Nine flask clamps stand on a tray that swirls on a 19 mm circle in an incubator chamber. The user takes the tray out for washing. Datum: centre of its top face.

- Clamps sit 150 mm apart in three rows of three, each with four M5 screws 30 mm from its centre along x and y. Other holders must fit between these places too.
- Two rails, 25.4 mm wide, lie under the tray along x, outer faces at y ±225.8. M6 screws pass down through tray and rails at x ±208, y ±213.1.
- Each rail has M4 threads in its outer face at x ±166 and ±196, 11 mm below the tray's top.
- Load 16 kg, with sag under 1 mm; 26 m/s² sideways.
- The chamber is 544 mm wide.
- Spilt medium, ethanol, 4 to 80 °C.
- 600 a year.

A 30 mm grid of 13 × 13 M5 holes takes the nine clamps and any other holder. In 2.66 mm sheet an M5 thread has only 3.3 turns. Each hole is therefore drawn into a collar 2.1 mm deep, which makes it 6. With 169 collars, punching and tapping on a turret press suits 600 a year; a press die of its own would not pay.

The sheet is stainless 304, for medium and ethanol. Lying flat across the 401 mm between the rails, it would sag 5 × 157 × 401³ / (384 × 193,000 × 717) = 0.95 mm, before counting the holes. All four edges are therefore bent down 18 mm, which stiffens the two sides that no rail supports.

The front and rear rims lie against the rails' outer faces and are screwed to them, so the rails come out with the tray. This makes it 457 mm square. Swirling, it sweeps 476 mm and leaves 34 mm to each side wall.

The model, in CadQuery:

```python
"""Platform."""

import cadquery as cq

PLATFORM, PLATFORM_T, PLATFORM_RIM, GRID, GRID_N = 457, 2.66, 18, 30, 13
COLLAR = 2.1  # under each tapped hole
RAIL = (25.4, 19.05)
RAIL_Y = PLATFORM / 2 - PLATFORM_T
CORNER_HOLES = [(x * 208, y * (RAIL_Y - RAIL[0] / 2)) for y in (-1, 1) for x in (-1, 1)]
RIM_HOLES = [(x, -11) for x in (-196, -166, 166, 196)]

flat = PLATFORM / 2 - 2 * PLATFORM_T - 1


def block(width, height, r):
    """Block standing on the rim's lower edge, with its long top edges rounded."""
    return (
        cq.Workplane("XY", origin=(0, 0, -PLATFORM_RIM))
        .box(2 * flat, width, height, centered=(True, True, False))
        .edges("|X and >Z")
        .fillet(r)
    )


# Bent sheet with a rim along two sides; a second one, turned, gives the other two
channel = block(PLATFORM, PLATFORM_RIM, 2 * PLATFORM_T).cut(
    block(PLATFORM - 2 * PLATFORM_T, PLATFORM_RIM - PLATFORM_T, PLATFORM_T)
)
platform = channel.union(channel.rotate((0, 0, 0), (0, 0, 1), 90))

collars = (
    cq.Workplane("XY")
    .rarray(GRID, GRID, GRID_N, GRID_N)
    .circle((5 + PLATFORM_T) / 2)
    .extrude(-(PLATFORM_T + COLLAR))
)
clamp_holes = (
    cq.Workplane("XY")
    .rarray(GRID, GRID, GRID_N, GRID_N)
    .circle(2.5)  # M5, for clamps
    .extrude(6, both=True)
)
corner_holes = cq.Workplane("XY").pushPoints(CORNER_HOLES).circle(6.6 / 2).extrude(4, both=True)
rim_holes = cq.Workplane("XZ").pushPoints(RIM_HOLES).circle(4.5 / 2).extrude(PLATFORM / 2 + 4, both=True)

result = platform.union(collars).cut(clamp_holes).cut(corner_holes).cut(rim_holes)
```
